When the throttle opens, a lever pushes this stem 10.7 mm down to work a carburetor's accelerator pump in petrol. Below the underside of the lid, at rest, lie the upper end of a coil spring at 4 mm (13.5 mm outside, 1 mm wire, 18.8 mm long, 12 to 24 N), then a washer, a rubber cup with its top at 24 mm and its hub's end at 26.5 mm, and the well's floor at 45 mm; the stem must run ahead through the cup while the spring drives the cup after it. The well is 17.5 mm across, and a return spring 10.4 mm inside stands between its floor and the cup. The lid guides the stem in a 5.1 mm hole 9 mm long, the lever meets its top 20 mm above the lid's underside, and the yearly need is 300,000.

This is a long thin pin with one wide collar. Turned from 13 mm bar, over 80% of the metal would become chips, so I cold-head it from 5 mm C10C wire and zinc plate it. The collar and its spigot take about 12 mm of wire, 2.4 diameters, which heading can gather.

The stem is 5 mm across and 50.5 mm long, with 0.1 mm of play in the lid. The collar is 13 mm across and 1.2 mm thick, and its lower face stands at 4 mm to take the spring. The spring is 11.5 mm inside, so a spigot 11.2 mm across and 0.8 mm deep under the collar keeps it central; without it the spring could slide half off its seat.

The lower end passes the cup's hub by 4 mm, room for a push-on clip that stops the cup. The clip may be 10 mm across at most, to pass inside the return spring. At full stroke the stem's lower end still clears the floor by 3.8 mm.

CAD program (CadQuery, mm):

```python
"""Pump stem. Z points up, and the lid's underside lies at z = 113."""

import cadquery as cq

STEM_D = 5
STEM_TOP = 133
CUP_Z = 89
COLLAR_Z = 109

SPIGOT_R, SPIGOT_Z, COLLAR_TOP = 5.6, COLLAR_Z - 0.8, COLLAR_Z + 1.2  # the spigot under the collar centres the duration spring
STEM = [(0, CUP_Z - 6.5), (STEM_D / 2, CUP_Z - 6.5), (STEM_D / 2, SPIGOT_Z), (SPIGOT_R, SPIGOT_Z), (SPIGOT_R, COLLAR_Z), (6.5, COLLAR_Z),
        (6.5, COLLAR_TOP), (STEM_D / 2, COLLAR_TOP), (STEM_D / 2, STEM_TOP), (0, STEM_TOP)]

result = cq.Workplane("XZ").polyline(STEM).close().revolve(360, (0, 0, 0), (0, 1, 0))
```
